A cargo robot's drive wheel and front castor hang on a rocking arm. This upright, one on each side and 600 a year, holds the outer end of the arm's pin and carries the side cover.

Datum: below the wheel's axle on the floor; x aft, z up, in mm.
- Pin: 25 diameter at x -230, z 160; its outer end has a 1 mm chamfer and stops 0.5 short of this part's outer face; 1.2 kN static, doubled over steps.
- Wheel: 180 diameter, axle at x 0, z 90. It must come off sideways through this part.
- Floor plate: underside z 30.
- Crossbars behind this part, at x ±85 to ±165, reach up to z 202.
- End sills meet it near x ±355.
- Side cover: lies flat against the outer face up to z 203; M4 screws at x ±338, z 190 and x ±200, z 66.
- Bumper lead: bush in a 24 hole at x 230, z 51.

Everything here lies in one plane, so the part is a flat laser-cut plate of 5 mm S235, 709 long and 172 high, with no folds. The pin's full diameter bears on 5 - 0.5 - 1 = 3.5 mm of that. At 2.4 kN it presses on its hole with 2400/(25 x 3.5) = 27 MPa, which mild steel takes easily. The plate's thickness gives the M4 cover screws seven turns of thread.

The wheel's opening is 192 wide with a round top at z 186, 6 mm clear of the tyre. That leaves a strip 16 mm high above it, which ties the two halves together; the crossbars behind stiffen it. A rounded window of 96 x 88 behind the wheel saves weight. The pin's hole is reamed after welding, in line with the hole at the pin's inner end, because two holes cut beforehand wouldn't stay on one axis.

The part in build123d (millimetres):

```python
"""Side frame."""

import math
from build123d import *

SIDES = (-1, 1)
UP = (0, 0, 1)
LEFT = (0, -1, 0)
SEAM_X = 355
DRAFT = 4  # degrees by which the end sills turn inward; the plate's ends are trimmed to suit
SIDE_SCREWS_XZ = [(s * x, z) for x, z in ((338, 190), (200, 66)) for s in SIDES]
SIDE_LEAD_X = 230
LEAD_BUSH_Z = 51
SLOPE = math.tan(math.radians(DRAFT))
PLATE = 5
FLOOR_Z = 30
SIDE_TOP = 202
WHEEL_ROOM = 6
WHEEL_D = 180
AXLE_Z = WHEEL_D / 2
PIVOT_X = -230
PIVOT_Z = 160
PIN_D = 25
GROMMET_HOLE = 24


def at(x, y, z, axis=UP):
    return Location(Plane((x, y, z), z_dir=axis))


with BuildPart() as frame:
    with BuildSketch(Plane.XZ):
        with Locations((0, (FLOOR_Z + SIDE_TOP) / 2)):
            Rectangle(2 * (SEAM_X - PLATE * SLOPE), SIDE_TOP - FLOOR_Z)
        SlotCenterToCenter(2 * AXLE_Z, WHEEL_D + 2 * WHEEL_ROOM, rotation=90, mode=Mode.SUBTRACT)  # the wheel comes off through here
        with Locations((212, 130)):
            RectangleRounded(96, 88, 25, mode=Mode.SUBTRACT)
    extrude(amount=PLATE / 2, both=True)
    with Locations(at(PIVOT_X, 0, PIVOT_Z, LEFT)):
        Hole(PIN_D / 2)
    with Locations(*[at(x, 0, z, LEFT) for x, z in SIDE_SCREWS_XZ]):
        Hole(4 / 2)
    with Locations(at(SIDE_LEAD_X, 0, LEAD_BUSH_Z, LEFT)):
        Hole(GROMMET_HOLE / 2)

result = frame.part
```
